Water and coal dust from the robot's wheel well have to cross the dry electronics bay without touching it. Please design the link.

Zero is the underside of the well's aluminium case, counting downward. The outlet is a 14 mm bore with a seat 16.1 mm across, which goes 3 mm up into the case. The bay's floor is a 2.5 mm skin, its underside at 20 mm. Its hole of 19 mm carries a rubber grommet of 15.6 mm bore, which is pushed over your part from below when the floor goes on. The grommet's lower lip stands 1.5 mm below the skin. An open gutter hangs under the floor; its bed lies no nearer than 23.5 mm, and the water has to drop into it freely.

There is no pressure, only a hose now and then, at -30 to +60 °C. 100 a year.

This is a straight run between two round holes, so a length of stock tube is enough, sawn, deburred and chamfered at its lower end. Tube of 16 mm with a 1 mm wall fits the seat with 0.1 mm for adhesive, and its 14 mm bore continues the outlet without a step where coal could settle.

The length is 25 mm. Of that, 3 mm are bonded into the case and 20 mm cross the bay. The last 2 mm stand out below the floor, but only 0.5 mm of that is past the grommet's lip. Most drips fall from the tube's edge; one that clings can reach the lip, where the grommet's grip keeps it out of the bay. The gutter's bed stays at least 1.5 mm away.

The grommet is 0.4 mm smaller than the tube and grips it all round. A square lower end would catch the rubber and fold it in as the floor goes on, so that end has a 0.5 mm chamfer outside: it enters the 15.6 mm bore at 15 mm. The chamfer takes up only the 0.5 mm past the lip, so the rubber still grips the full 16 mm. The grommet also lets the floor come off while the tube stays in the case. Aluminium matches the case's expansion and doesn't rust.

CAD program (build123d, mm):

```python
"""Drain pipe."""

from functools import cache
from build123d import *

CASE_FOOT = 20
PIPE_D = 16
PIPE_BORE = 14
PIPE_SUNK = 3
LEAD_IN = 0.5  # the lower end enters a grommet of 15.6 mm bore


def turned(*profile):
    """Revolves (radius, z) points about z; a third number chamfers that corner."""
    points = []
    for k, (r, z, *size) in enumerate(profile):
        here = Vector(r, z)
        beside = [Vector(*profile[j % len(profile)][:2]) for j in (k - 1, k + 1)]
        points += [here + (other - here).normalized() * size[0] for other in beside] if size else [here]
    with BuildSketch(Plane.XZ) as section:
        Polygon(*points, align=None)
    revolve(section.sketch, Axis.Z)


@cache
def make_drain_pipe():
    top, end = -PIPE_SUNK, CASE_FOOT + 2
    with BuildPart() as pipe:
        turned((PIPE_BORE / 2, top), (PIPE_D / 2, top), (PIPE_D / 2, end, LEAD_IN), (PIPE_BORE / 2, end))
    return pipe.part


result = make_drain_pipe()
```
